- Closes the bottom of a spray head's motor housing and leads liquid onto a disc that spins just below.
- Datum: centre of the motor's lower face; depths are downward.
- Motor: 28 mm across, with a 9.9 mm boss 2 mm long and M2.5 holes 9.5 mm either side of the axis.
- Housing: 34 mm barrel with a 30 mm bore that ends level with the motor's face. Any water inside must drain.
- Disc: a collar up to 28.4 mm across begins 3.6 mm down. Liquid must strike its outside, about 6 mm down. The disc's vanes begin 16 mm down.
- Hose: 8 mm outside, 5 mm bore, coming down 27 mm from the axis. A spring-band clip holds it.
- Flow 1.8 l/min of pesticide; disc speed 16,000 rpm.
- 16,000 a year.

Three jobs meet in a few millimetres: the cap holds the motor, shuts the housing and aims the liquid. One moulding in PA6-GF30 does all three.

A 2.5 mm plate lies against the motor's face, with a 10 mm hole for the boss and two screw holes. A rim 3 mm high fits round the barrel for welding. A skirt reaches 12 mm down, outside the spinning collar with nearly 2 mm of air between them, and ends 4 mm above the vanes.

The hose pushes onto an upright nipple, 5.6 mm at its tip. Its 2.8 mm bore meets a level 3.1 mm passage, 6 mm below the motor's face, which opens through the skirt at the collar. A slide cores this passage from outside, and a small pin closes the outer end. At 1.8 l/min the liquid runs at 30,000 / 6.16 = 4,870 mm/s, or 4.9 m/s, a velocity head of 0.12 bar. Sharp inlet, friction, square bend and outlet take about 0.3 + 0.2 + 1.1 + 0.7 = 2.3 such heads, so the cap costs nearly 0.3 bar.

A 2 mm hole beside the motor drains the housing.

The part in OpenSCAD (millimetres):

```openscad
// Feed cap. z points up, and the motor's lower face lies at z = -103.

$fn = 96;
eps = 0.01;

DRAFT = 1;
CLEAR_2_5 = 2.9;  // clearance hole for an M2.5 thread
ATOMISER_END = -103;
HOSE_X = 27;
FEED_Z = -109;
FEED_D = 3.1;
SPINNER_SCREW = 9.5;
FEED_CAP = [[5, -105.5], [15.6, -105.5], [15.9, -115], [18.4, -115], [18.6, -106], [18.5, -100], [17.15, -100], [17.1, -103], [5, -103]];
WEEP_AT = [-14.2, 0];  // drains the housing
WEEP_D = 2;
NIPPLE_D = 5.6;
NIPPLE_L = 9;
NIPPLE_DRAFT = 0.6;
BLOCK = [16, 7, 6];
BLOCK_R = 1;
SPINNER_SCREWS = [[0, -SPINNER_SCREW], [0, SPINNER_SCREW]];

function lean(depth, draft = DRAFT) = abs(depth) * tan(draft);

// A block with rounded corners that narrows downward from z = 0.
module drafted_block(size, r) {
    hull()
        for (x = [-1, 1], y = [-1, 1])
            translate([x * (size.x / 2 - r), y * (size.y / 2 - r), -size.z])
                cylinder(h = size.z, r1 = r - lean(size.z), r2 = r);
}

// The hose nipple, rooted 1 mm deep in the block.
module nipple() {
    root = 1;
    translate([0, 0, -root])
        cylinder(h = NIPPLE_L + root,
                 d1 = NIPPLE_D + 2 * lean(NIPPLE_L + root, NIPPLE_DRAFT),
                 d2 = NIPPLE_D);
}

module holes(spots, d, z0, z1) {
    for (p = spots)
        translate([p.x, p.y, z0])
            cylinder(h = z1 - z0 + eps, d = d);
}

module feed_bore() {
    translate([15, 0, FEED_Z])
        rotate([0, 90, 0])
            cylinder(h = HOSE_X + 25, d = FEED_D);
}

difference() {
    union() {
        rotate_extrude()
            polygon(FEED_CAP);
        translate([HOSE_X - 2, 0, FEED_Z + 3])
            drafted_block(BLOCK, BLOCK_R);
        translate([HOSE_X, 0, FEED_Z + 3])
            nipple();
    }
    holes([[HOSE_X, 0]], FEED_D - 0.3, FEED_Z, FEED_Z + 3 + NIPPLE_L);
    feed_bore();
    holes(SPINNER_SCREWS, CLEAR_2_5, ATOMISER_END - 3, ATOMISER_END);
    holes([WEEP_AT], WEEP_D, ATOMISER_END - 3, ATOMISER_END);
}
```
